A vending cabinet's door is held shut by a turning cam. The steel frame needs something for the cam to pull against.

Datum: the lock's axis, and the face of the frame's upright, which is 40 mm wide. The upright's middle lies 2.5 mm from the axis, toward the door's hinges. On that side the door's foam ends 12 mm from the axis.
- Shut, the cam points down. It is 18 mm wide, and its tip is 40 mm below the axis. The face that pulls outward is 23 mm in front of the upright.
- A sensor on the upright watches the cam. It takes all the room down to 31 mm below the axis.
- The cam swings sideways into place, so the way in must be open.
- Seal and a pull on the door together load it with 500 N outward.
- Cold, damp air. 200 a year. The frame is welded and powder coated.

The cam must be caught from in front, yet the sensor leaves only the last 9 mm of it free. So the keeper comes from below: a strip bent twice. One leg lies on the upright for welding, a step leads outward, and a hook rises in front of the cam. Its top is 32 mm below the lock's axis. It laps the cam by 8 mm and clears the sensor by 1 mm. Both sides stay open.

The strip is 24 mm wide, more than the cam, and 3 mm thick. The pull acts about 18 mm above the step, and the bend leaves the upright 4.5 mm lower still: 500 x 22.5 / (24 x 3² / 6) = 313 MPa. S235 would yield, so I take S355, with a yield of 355. That leaves 14%, so the weld must run right up to the bend. Laser cutting and two bends with an inside radius of 3 mm make it without any tool of its own.

The model, in OpenSCAD:

```openscad
// Lock keeper, drawn where it stands in the vehicle: z is up, -x points out of the door and +y away from its hinges.
// The lock's axis runs along x through DOOR_LOCK (y, z). The upright's face lies at x = JAMB_X, the cam's pulling face at x = CAM_X.

$fn = 96;

JAMB_X = -457;
DOOR_LOCK = [1486, 930];
CAM_X = -480;
KEEPER_DROP = 54;

sheet = 3;
radius = sheet; // inside of the bends
leg = 22;
width = 24;

foot = DOOR_LOCK[1] - KEEPER_DROP;
back = JAMB_X - sheet / 2;
hook = CAM_X - sheet / 2;

function arc(centre, r, from, to) =
    let (steps = $fn / 4)
    [for (i = [0:steps])
        let (a = from + (to - from) * i / steps)
        centre + r * [cos(a), sin(a)]];

// The section of the bent sheet, drawn in (x, z).
module folded() {
    bend = radius + sheet / 2;
    low = [back - bend, foot - bend];
    high = [hook + bend, foot + bend];

    polygon(concat(
        [[back + sheet / 2, foot - leg]],
        arc(low, radius + sheet, 0, 90),
        arc(high, radius, 270, 180),
        [[hook + sheet / 2, foot + leg], [hook - sheet / 2, foot + leg]],
        arc(high, radius + sheet, 180, 270),
        arc(low, radius, 90, 0),
        [[back - sheet / 2, foot - leg]]
    ));
}

module keeper() {
    translate([0, DOOR_LOCK[0] - 10 + width, 0])
        rotate([90, 0, 0])
            linear_extrude(height = width)
                folded();
}

keeper();
```
